One of two halves that close round a toy robot's two neck hinges, 20 mm apart, this piece must let a child set each hinge through 90° in steps of 22.5° and hold a head that asks 9 N·mm. Centred on the neck's middle plane, both hinge eyes are 2.4 mm thick with 3.4 mm holes and have V notches in each face, 0.3 mm deep with 30° flanks, between radii 2.1 and 3.9 mm; the opposite half has 3.4 mm slots at the hinges and a 2.6 mm hole midway between them. The upper end works inside a groove that leaves 5.4 mm to each side of that plane, a 4.0 mm kit pin should plug in sideways at the lower hinge, and 200,000 are made a year.

Clicks that hold without a lasting squeeze suit ABS, which creeps, so this half is itself the spring. It joins its partner only at a block in the middle, with a ribbed 2.6 mm peg, and both ends stay free as leaves 1.5 mm thick, 7.6 mm from the block to the hinge axis.

Two ridges at each end sit in the eye's notches with only 0.04 mm of preload. At a click the leaf lifts 0.34 mm and strains 1.5 x 1.5 x 0.34 / 7.6² = 1.3%, or slightly more, as the bosses on its end do not bend. With an estimated 7 N on each face, a hinge holds 2 x 7 x tan 30° x 2.7 = 22 N·mm before friction, over twice the need.

The hinge pins, 3.2 mm across, are moulded on this half and pass through the eyes into the partner's slots, which let them lean as the leaves lift. The upper end stops at 4.9 mm, inside the groove. The lower barrel runs out to 9.3 mm to house the 4.0 mm socket. A plain 4.0 mm bore would grip too hard for the leaf that carries it. A kit pin would take about 45 N to pull out, which loads the leaf's root with 45 x 7.6 x 6 / (6.6 x 1.5²) = 138 MPa, about three times what ABS bears, so the leaf could snap or the halves part. The bore is therefore opened to 4.2 mm over its first 4.0 mm. The pin's ribs stand at full height from 2.2 to 4.4 mm deep, so only 0.4 mm of them grips, with about 8 N and 25 MPa at the root. The partner's socket stands on a leaf of the same size, and its designer is asked to open it to 4.2 mm over the same 4.0 mm. The mould parts at the leaves' inner face.

The model, in build123d:

```python
"""Right neck."""

import math
from build123d import *

HOLE = 4.0  # every socket
FIT = 0.06  # interference over the round ribs: about 45 N, and below yield; their steel is tuned to the sockets at the first shots
CRUSH = 0.2  # interference over the fine ribs, twice the tolerance of steel that is not tuned
ROUND_RIB, CRUSH_RIB, RIB_RAMP = (0.35, 1.5), (0.5, 0.7), 0.6  # a rib's height and foot, and its lead-in
RIB_TOP = {FIT: 0.02, CRUSH: 0.05}  # what comes off a rib's crest, so that it bears on a land
RELIEF, SLIP = 0.2, 0.1  # play of a round pin, between its ribs or in an eye; and the extra width of the left half's upper bore
LEAD = 0.4  # lead-in chamfer
LAND = 2.9  # the length of a socket that has no draft
DRAFT = 1.0
DEEP_DRAFT = 0.6
NECK_L = 20
EYE_T, NECK_PIN = 2.4, 3.4
NECK_GAP = EYE_T / 2 + 0.1
NECK_BARREL, NECK_TOP, NECK_X, NECK_ARM_X = 7, 6.6, 9.3, 4.9
SOCKET_MOUTH = (4.2, 4.0)  # width and depth of the lower socket's mouth, which a kit pin's ribs pass freely; the rest grips with about 8 N, to spare the leaf
CHEEK_T, NECK_BLOCK, NECK_PEG = 1.5, 4.8, 2.6  # the leaves, the block in the middle where the halves join, and its peg
NOTCH_DEPTH = 0.3
NOTCH_FLANK = 30
RIDGE_PRELOAD = 0.04
RIDGE_RADII = (2.3, 3.15)
SIDES = (-1, 1)


def polar(r, angle, centre=(0, 0)):
    return centre[0] + r * math.cos(math.radians(angle)), centre[1] + r * math.sin(math.radians(angle))


def bearing(a, b):
    return math.degrees(math.atan2(b[1] - a[1], b[0] - a[0]))


def level(z):
    return Plane.XY.offset(z)


def outline(points, plane=Plane.XY, radius=0):
    with BuildSketch(plane) as sketch:
        with BuildLine():
            Polyline(*points, close=True)
        make_face()
        if radius:
            fillet(sketch.vertices(), radius)
    return sketch.sketch


def span(x0, x1, y0, y1):
    return [(x0, y0), (x1, y0), (x1, y1), (x0, y1)]


def discs(d, centres, z):
    with BuildSketch(level(z)) as sketch:
        with Locations(*centres):
            Circle(d / 2)
    return sketch.sketch


def slot(a, b, width, z):
    with BuildSketch(level(z)) as sketch:
        with Locations(((a[0] + b[0]) / 2, (a[1] + b[1]) / 2)):
            SlotCenterToCenter(math.dist(a, b), width, rotation=bearing(a, b))
    return sketch.sketch


def turned(profile):
    """A half section of (radius, z) points, to revolve about z."""
    return outline(profile, Plane.XZ)


def raise_to(sketch, height, lean=0.0, mode=Mode.ADD):
    """Extrudes a level sketch up or down; with an angle of draft it narrows on its way."""
    way = (0, 0, math.copysign(1, height))
    for face in sketch.faces():
        with BuildPart() as feature:
            extrude(face, abs(height), dir=way)
            if lean:
                draft(feature.faces().sort_by(Axis.Z)[1:-1], Plane(face.center(), z_dir=way), lean)
        add(feature.part, mode=mode)


def sockets(d, centres, z0, z1, far_lead=False, lead=LEAD):
    """Holes from z0 to z1: a lead-in, draft, and a straight land at the far end. With a lead-in at both ends they are straight."""
    way, r = math.copysign(1, z1 - z0), d / 2
    entry = 0 if far_lead else round(abs(z1 - z0) - lead - LAND, 3)
    mouth = r + slope(max(entry, 0), DEEP_DRAFT)
    near = [(mouth + lead, z0), (mouth, z0 + way * lead), *([(r, z1 - way * LAND)] if entry > 0 else [])]
    far = [(r, z1 - way * lead), (r + lead, z1)] if far_lead else [(r, z1)]
    with BuildPart() as pin:
        revolve(turned([(0, z0), *near, *far, (0, z1)]))
    with Locations(*centres):
        add(pin.part, mode=Mode.SUBTRACT)


def rib_section(fit, z):
    """A round rib or a fine one, with its crest on the origin, pointing to +x."""
    high, foot = CRUSH_RIB if fit == CRUSH else ROUND_RIB
    points = (-high, foot / 2), (0, 0), (-high, -foot / 2)
    with BuildSketch(level(z)) as sketch:
        with BuildLine():
            (Polyline if fit == CRUSH else ThreePointArc)(*points)
            Line(points[2], points[0])
        make_face()
    return sketch.sketch


def grip_ribs(edges, z0, z1, fit=CRUSH, ramp=RIB_RAMP):
    """Ribs from z0, where a ramp leads on to them, to z1. Each is given by the place of its crest and the way that it points."""
    way = math.copysign(1, z1 - z0)
    with BuildPart() as rib:
        raise_to(rib_section(fit, z0), z1 - z0)
        if ramp:
            split(bisect_by=Plane((0, 0, z0 + way * ramp), z_dir=(-ramp, 0, way * 0.3)))
    with Locations(*[Pos(*at) * Rot(0, 0, angle) for at, angle in edges]):
        add(rib.part)


def peg(hole, centres, root, tip, fit=CRUSH):
    """Ribbed pegs for holes of this size, from root to tip."""
    way, r, crest = math.copysign(1, tip - root), (hole - RELIEF) / 2, (hole + fit) / 2
    point = crest + RIB_TOP[fit]
    with BuildPart() as pin:
        grip_ribs([(polar(point, angle), angle) for angle in (0, 90, 180, 270)], tip, root, fit, 0)
        revolve(turned([(0, root), (crest, root), (crest, tip - way * 0.8), (r - 0.05, tip - way * 0.3), (0, tip - way * 0.3)]), mode=Mode.INTERSECT)
        revolve(turned([(0, root), (r, root), (r, tip - way * 0.3), (r - 0.3, tip), (0, tip)]))
    with Locations(*centres):
        add(pin.part)


def slope(length, lean=DRAFT):
    return length * math.tan(math.radians(lean))


def vees(radii, crest, back, places, mode):
    """Ridges or notches of V section, each along the x of its place, between two radii."""
    half = abs(back - crest) / math.tan(math.radians(NOTCH_FLANK))
    with BuildPart() as vee:
        extrude(outline([(0, crest), (half, back), (-half, back)], Plane.YZ.offset(radii[0])), radii[1] - radii[0], dir=(1, 0, 0))
    with Locations(*places):
        add(vee.part, mode=mode)


right = True

gap, back, ends, middle = NECK_GAP, NECK_GAP + CHEEK_T, [(0, 0), (NECK_L, 0)], [(NECK_L / 2, 0)]
block, pin = span((NECK_L - NECK_BLOCK) / 2, (NECK_L + NECK_BLOCK) / 2, 0.1 - NECK_TOP / 2, NECK_TOP / 2 - 0.1), NECK_PIN - RELIEF
with BuildPart() as half:
    raise_to(slot(*ends, NECK_TOP, gap), CHEEK_T, DRAFT)
    raise_to(outline(block), back)
    raise_to(outline(block, level(back)), NECK_ARM_X - back, DRAFT)
    raise_to(discs(NECK_TOP - 0.2, ends[1:], back), NECK_ARM_X - back, DRAFT)
    chamfer(half.edges().group_by(Axis.Z)[-1], LEAD)
    raise_to(discs(NECK_BARREL, ends[:1], gap), NECK_X - gap, DEEP_DRAFT)
    fillet(half.edges().group_by(Axis.Z)[-1], 0.5)
    vees(RIDGE_RADII, EYE_T / 2 - NOTCH_DEPTH - RIDGE_PRELOAD, gap, [Pos(*end) * Rot(0, 0, way * 90) for end in ends for way in SIDES], Mode.ADD)
    sockets(HOLE, ends[:1], NECK_X, back + (0.5 if right else 0))
    # the socket's wide mouth, with a short cone that leads on to the part that grips
    wide, grip = SOCKET_MOUTH[0] / 2, NECK_X - SOCKET_MOUTH[1]
    revolve(turned([(0, NECK_X), (wide + slope(SOCKET_MOUTH[1], DEEP_DRAFT), NECK_X), (wide, grip + 0.1), (wide - 0.2, grip - 0.1), (0, grip - 0.1)]), mode=Mode.SUBTRACT)
    if right:
        raise_to(discs(pin, ends, gap), -gap - back - 1, DRAFT)
        chamfer(half.edges().group_by(Axis.Z)[0], LEAD)
        peg(NECK_PEG, middle, 0, 0.3 - NECK_ARM_X, FIT)
        raise_to(discs(NECK_PEG, [*middle, ends[1]], NECK_ARM_X), back - NECK_ARM_X, DRAFT, Mode.SUBTRACT)
    else:
        for x, _ in ends:  # slotted, as the pins lean a little at each click
            raise_to(slot((x - 0.25, 0), (x + 0.25, 0), NECK_PIN, back), -CHEEK_T, DRAFT, Mode.SUBTRACT)
        raise_to(discs(HOLE + SLIP, ends[1:], NECK_ARM_X), back - NECK_ARM_X, DRAFT, Mode.SUBTRACT)
        sockets(NECK_PEG, middle, 0, NECK_ARM_X, lead=0.2)
        mirror(about=Plane.XY, mode=Mode.REPLACE)

result = half.part
```
